Background: a drone's lithium pack needs a case that protects soft pouch cells and slides in and out of a cage.

Requirements
- The cells form a block 190 mm long, 73 mm wide and 62 mm high, weighing 1.95 kg. They may swell by 8% in height, and need 0.5 mm of foam below and at least 2 mm at each side.
- In length the case must also hold, at each end, a 2 mm plate and 2 mm of squeezed foam, and at the front a cap that enters by 5 mm.
- Both ends are closed by bonded caps.
- The cage leaves 81 mm in width and 71 mm in height between its hard rails.
- The outside rubs on those rails at every battery change.
- The aircraft is short of mass.
- 150 a year, with no money for special tools.

A constant section with two open ends is just a length of tube, so I saw it from aluminium box section. The only machining is two cuts, and there is no seam near the cells.

The outside is 80 x 70 mm, which leaves 1 mm of play in the cage in width and 1 mm in height. With a 1 mm wall the inside is 78 x 68 mm. That gives 2.5 mm beside the cells. In height, 62 mm of cells and 0.5 mm of bed leave 5.5 mm, enough for the 5 mm of swelling.

Length adds up from the contents: 5 + 2 + 2 + 190 + 2 + 2 = 203 mm. The sleeve weighs about 160 g; a 2 mm wall would nearly double that. 6063 is the usual alloy for thin box section and anodises hard enough for the rails. 80 x 70 x 1 mm is an uncommon size, so its supply must be checked first. The outer corners have a 3 mm radius.

The model, in CadQuery:

```python
"""Battery sleeve."""

import cadquery as cq

SLEEVE = (80, 70)
SLEEVE_WALL = 1
SLEEVE_R = 3
SLEEVE_FROM, SLEEVE_TO = -62, 141


def battery_block(inset):
    return (
        cq.Workplane("YZ", origin=(SLEEVE_FROM, 0, 0))
        .rect(SLEEVE[0] - 2 * inset, SLEEVE[1] - 2 * inset)
        .extrude(SLEEVE_TO - SLEEVE_FROM)
        .edges("|X")
        .fillet(max(SLEEVE_R - inset, 0.5))
    )


result = battery_block(0).cut(battery_block(SLEEVE_WALL))
```
